A robot's neck shaft turns in two 6805 bearings: 25 mm bore, 37 outside, 7 wide. Both sit in one plain through bore, 37 H7 and 38 mm long, each flush with an end of the housing. A plate below and a cap above hold the outer rings in.

I need the piece that keeps the two outer rings apart. It must not touch anything that turns: the inner rings have a shoulder of 28.8 mm, and a 28.5 mm sleeve, 24 mm long, turns with them between the bearings, where the shaft's locknut clamps it between the inner rings. It has to drop in by hand after the first bearing.

Thrust is about 100 N, from the head's weight and a hand pressing on it. The neck is dry and indoors, and turns slowly. 20 a year.

The stack fixes the length: 38 less two bearings of 7 leaves 24 mm. With that, the rings end flush with the housing and the cap closes on both.

I make it a plain aluminium ring, turned from tube, since most of the bar would otherwise become chips. The outside is 36.8 mm, 0.2 under the bore, so it drops in by hand and leaves the locating to the bearings. The inside is 33 mm. That gives 2.25 mm of room round the turning sleeve and keeps the end faces on the outer rings alone.

The wall is 1.9 mm. Less the chamfers, about 142 mm² of end face remain, so 100 N of thrust is only 0.7 MPa. All edges have a 0.3 mm chamfer, so that no burr holds a bearing off its seat. The end faces must be parallel, as they align the two rings. The length must match the turning sleeve's within 0.02 mm, so the two are faced and measured as a pair: if this ring were longer by more than the bearings' small axial play, the locknut would load the balls and the neck would bind.

CAD program (build123d, mm):

```python
"""Outer spacer."""

from build123d import *

PAN_BEARING = (25, 37, 7, 28.8)
HOUSING_H = 38
OUTER_SPACER = (PAN_BEARING[1] - 0.2, 33, HOUSING_H - 2 * PAN_BEARING[2], 0.3)
LOW = (Align.CENTER, Align.CENTER, Align.MIN)


def boss(d, low, high, places=((0, 0),), mode=Mode.ADD):
    with Locations(*places), Locations((0, 0, low)):
        Cylinder(d / 2, high - low, align=LOW, mode=mode)


def ring(outside, bore, height, lead_in=0):
    with BuildPart() as part:
        boss(outside, 0, height)
        Hole(bore / 2)
        if lead_in:
            chamfer(part.edges().filter_by(GeomType.CIRCLE), lead_in)
    return part.part


result = ring(*OUTER_SPACER)
```
